- Needed: a support for a hydraulic buffer that stops a robot's arm at the upper end of its swing.
- It lies on a 16 mm plate and bridges a notch 56 mm wide. Datum: the plate's top face, at the middle of the notch's width, on the line through two M10 threads. These stand 42 mm to each side of the middle.
- The buffer has an M25 x 1.5 thread all along its body and a lock nut 32 mm across flats. Its axis lies in the plane midway between the two threads and leans 26.7° from vertical, toward the shoulder as it rises. The nut's seat meets the axis 18.4 mm above the plate and 6 mm from the datum toward the shoulder.
- The arm pushes up along the axis with up to 10 kN.
- One piece serves left and right.
- 80 a year.

Since the push is upward, the block works as a beam held down by its two screws, 84 mm apart. They share 10 x cos 26.7° = 8.9 kN of pull and 4.5 kN sideways.

I saw it from 50 x 30 mm flat bar of 6061, 110 long, so only one face needs milling. That face slopes at 26.7°, square to the buffer, and gives the lock nut a flat seat. It is cut only across the middle 56 mm. Both ends keep the full 30 mm under the screw heads.

The buffer screws straight through the block. Along its axis the thread is 20 mm long, so 10 kN over a 25 mm cylinder is about 6 MPa. The block is the same from either end, so turning it round makes the other hand.

The part in build123d (millimetres):

```python
"""Buffer seat. Lies on the right hanger with z = 0; turned round, it serves on the left. The upper buffer is screwed through it, and locked on its sloping face"""

import math
from build123d import *

SHOULDER_X = 200
ARM = 350
SWING = (-25, 103)  # travel of each shoulder
CLEAR = {4: 4.5, 5: 5.5, 6: 6.6, 8: 9, 10: 11, 12: 13.5, 16: 17.5}
PLATE_H = 250
TOP = PLATE_H / 2
HANGER_T = 16
HUB_R = 55
TIP_R = 30
BUFFER_M = 25
BUFFER_STROKE = 25
PLUNGER_HEAD = (20, 8)
BUFFER_LEVERS = (135, 125)
BUFFER_FREE = 0.5
BUFFER_PROUD = (35, 13)  # the upper and the lower one are set with the nose so far ahead of the nut's seat
SEAT_X, SEAT_BLOCK, SEAT_SCREWS, NOTCH_W = 277, (50, 110, 30), [(0, -42), (0, 42)], 56  # the upper one's seat bridges a notch of the hanger
BOTTOM = (Align.CENTER, Align.CENTER, Align.MIN)


def toward(p, angle, along, across=0):
    """The point that lies so far along a direction from p, and so far to the left of it."""
    c, s = math.cos(math.radians(angle)), math.sin(math.radians(angle))
    return (p[0] + along * c - across * s, p[1] + along * s + across * c)


def off_edge(swing, side, along, out):
    """With the right arm at this swing: the point so far off its upper (1) or lower (-1) edge, from the base's middle, and the way that the edge faces."""
    way = -swing - side * ARM_SLOPE
    return toward((SHOULDER_X, 0), way, along, side * (HUB_R + out)), toward((0, 0), way, 0, side)


def buffer_foot(k):
    """Where the axis of the right arm's upper (0) or lower (1) buffer meets its nut's seat, and the way that the arm pushes it."""
    side = (1, -1)[k]
    half_way = SWING[k] - side * (BUFFER_FREE + BUFFER_SWINGS[k] / 2)
    return off_edge(half_way, side, BUFFER_LEVERS[k], BUFFER_STROKE / 2 + PLUNGER_HEAD[1] + BUFFER_PROUD[k])


ARM_SLOPE = math.degrees(math.asin((HUB_R - TIP_R) / ARM))
BUFFER_SWINGS = [2 * math.degrees(math.atan(BUFFER_STROKE / 2 / lever)) for lever in BUFFER_LEVERS]  # of the arm, in a full stroke
(UPPER_FOOT, UPPER_WAY), (LOWER_FOOT, LOWER_WAY) = buffer_foot(0), buffer_foot(1)


def half_section(*points):
    """The half section, as (radius, z), of a piece that is revolved about Z."""
    with BuildSketch(Plane.XZ) as section:
        with BuildLine():
            Polyline(*points, close=True)
        make_face()
    return section.sketch


def cut_hole(*points):
    """Cuts a hole of this half section, as (radius, depth), down from each current location."""
    with BuildPart() as hole:
        revolve(half_section((0, 0), *[(r, -depth) for r, depth in points], (0, -points[-1][1])), Axis.Z)
    add(hole.part, mode=Mode.SUBTRACT)


def drilled(d, depth):
    cut_hole((d / 2, 0), (d / 2, depth))


def on(z, points):
    return [(x, y, z) for x, y in points]


SEAT_FACE = Plane((UPPER_FOOT[0] - SEAT_X, 0, UPPER_FOOT[1] - TOP - HANGER_T), (0, 1, 0), (UPPER_WAY[0], 0, UPPER_WAY[1]))

with BuildPart() as part:
    Box(*SEAT_BLOCK, align=BOTTOM)
    with Locations(SEAT_FACE):
        Box(NOTCH_W, 2 * SEAT_BLOCK[0], SEAT_BLOCK[2], align=BOTTOM, mode=Mode.SUBTRACT)
        drilled(BUFFER_M, SEAT_BLOCK[2])
    with Locations(on(SEAT_BLOCK[2], SEAT_SCREWS)):
        drilled(CLEAR[10], SEAT_BLOCK[2])

result = part.part
```
